The bridge's drive needs a fixed front cover that the carriage can reach round, above and below. Take x from the bridge's middle, v up from the drive's centre line, and depth forward from the columns' front faces.

The columns stand at x 350 to 378 on both sides. Seats 5.5 deep, v ±25, lie on them from x 364 outward, and M3 screws go through these into the columns at x ±373, v ±16.5. The carriage's body reaches depth 4.5 for v within ±27, and stays 1 behind the datum from there to v ±42.5, where its cheeks begin. What it carries in front starts at depth 13. The beam's lips stand 10 behind the datum, from v 44 out; a 12 mm finger must not get in.

It only meets a light touch of the hand. Volume is 300 a year.

A constant section 756 mm long, outer face to outer face of the columns, is a natural extrusion. In 6063-T6 it is sawn to length, its ends are deburred and four 3.4 mm holes are made in a jig.

The wall is 2.5 mm. The flat middle lies on the seats with its outside at depth 8, 1 mm clear of the carriage behind and 5 mm clear of what rides in front. The flanks slope back and end in short skirts at v ±41, 1.5 mm inside the cheeks. The skirts reach the columns' faces, so the slot to the beam's lips is about 10 mm.

The bowed shape also stiffens it. About 6 N in the middle of the span closes the 1 mm gap; a flat strip of the same width and thickness would give way at 1 N. It still rubs if somebody leans on it, which is the price of a thin cover.

CAD program (CadQuery, mm):

```python
"""X cover. Here y is the brief's v, and z is its depth plus 32: the columns' front faces lie at z = 32."""

import cadquery as cq

BOTH = (-1, 1)
CLEARANCE = {3: 3.4, 4: 4.5, 5: 5.5, 6: 6.6, 8: 9}
base_width = 700
flank = base_width / 2
column_width = 28
column_front = 448
beam_web_y = 480
x_cover_half, x_cover_flat = 41, 28
x_cover_back = beam_web_y - column_front
x_cover_screws = [(s * 373, t * 16.5) for s in BOTH for t in BOTH]
cover_top, cover_thick = 40, 2.5


def symmetric(top, shoulder, back, top_radius, shoulder_radius):
    """A bar along X from the corners (y, z) of its right half, rounded at the top and the shoulders."""
    right = [top, shoulder, back]
    left = [(-y, z) for y, z in reversed(right)]
    return (
        cq.Workplane("YZ")
        .polyline(right + left)
        .close()
        .extrude(flank + column_width, both=True)
        .edges("|X")
        .filter(lambda e: abs(e.Center().z - shoulder[1]) < 0.01)
        .fillet(shoulder_radius)
        .edges("|X and >Z")
        .fillet(top_radius)
    )


x_cover_inside = symmetric(
    (x_cover_flat - 0.5, cover_top - cover_thick),
    (x_cover_half - cover_thick, 33.5),
    (x_cover_half - cover_thick, x_cover_back),
    8,
    1,
)

cover = (
    symmetric((x_cover_flat, cover_top), (x_cover_half, 35.3), (x_cover_half, x_cover_back), 10, 2)
    .cut(x_cover_inside)
    .faces(">Z")
    .workplane(origin=(0, 0, cover_top))
    .pushPoints(x_cover_screws)
    .hole(CLEARANCE[3], cover_thick)
)

result = cover
```
